In a benchtop microplate loader, four equal supports hold a horizontal rack deck above the electronics. The deck is 6 mm thick and its underside lies 168 mm above the top of a 10 mm base plate. On each support's axis both plates have a countersunk M5 hole, opened from the far side, and M5 × 20 screws are used in both. Deck and two full racks weigh up to 13 kg; allow for all of it, 130 N, landing on one support. A circuit board leaves a space 30 mm across round the axis. Indoor use; 400 a year.

The distance between the plates fixes the length at 168 mm, and everything else follows from the screws. Past the 6 mm deck an M5 × 20 screw enters 14 mm, so I tap 15 mm deep. The base end gets the same thread, although only 10 mm is used there, so the pillar has no wrong way up.

Load hardly matters: 130 N on the tapped section, 295 mm², is 0.4 MPa. What counts is a broad, square foot under a tall support, so I take 20 mm round bar, which stays inside the 30 mm space. Aluminium 6061-T6 bright bar needs no work on its outside. The lathe faces, drills, taps and chamfers each end by 0.5 mm.

The part in CadQuery (millimetres):

```python
"""Deck pillar."""

import cadquery as cq

PAD_H = 2
PLATE_T = 10
FLOOR = PAD_H + PLATE_T
DECK_T = 6
DECK_TOP = 186
PILLAR_D = 20
PITCHES = {2: 0.4, 2.5: 0.45, 3: 0.5, 4: 0.7, 5: 0.8, 6: 1, 8: 1}


def tapped(m, depth):
    """Blind threads, drilled three pitches deeper."""
    drill = m - PITCHES[m]
    drilled = depth + 3 * PITCHES[m]
    return (
        cq.Workplane("XZ")
        .polyline([
            (0, 0),
            (m / 2, 0),
            (m / 2, -depth),
            (drill / 2, -depth),
            (drill / 2, -drilled),
            (0, -drilled - 0.3 * drill),
        ])
        .close()
        .revolve(360, (0, 0), (0, 1))
    )


d = PILLAR_D
length = DECK_TOP - DECK_T - FLOOR
m = 5

thread = tapped(m, 3 * m)

result = (
    cq.Workplane("XY")
    .circle(d / 2)
    .extrude(length)
    .edges("%CIRCLE")
    .chamfer(0.5)
    .cut(thread.mirror("XY"))
    .cut(thread.translate((0, 0, length)))
)
```
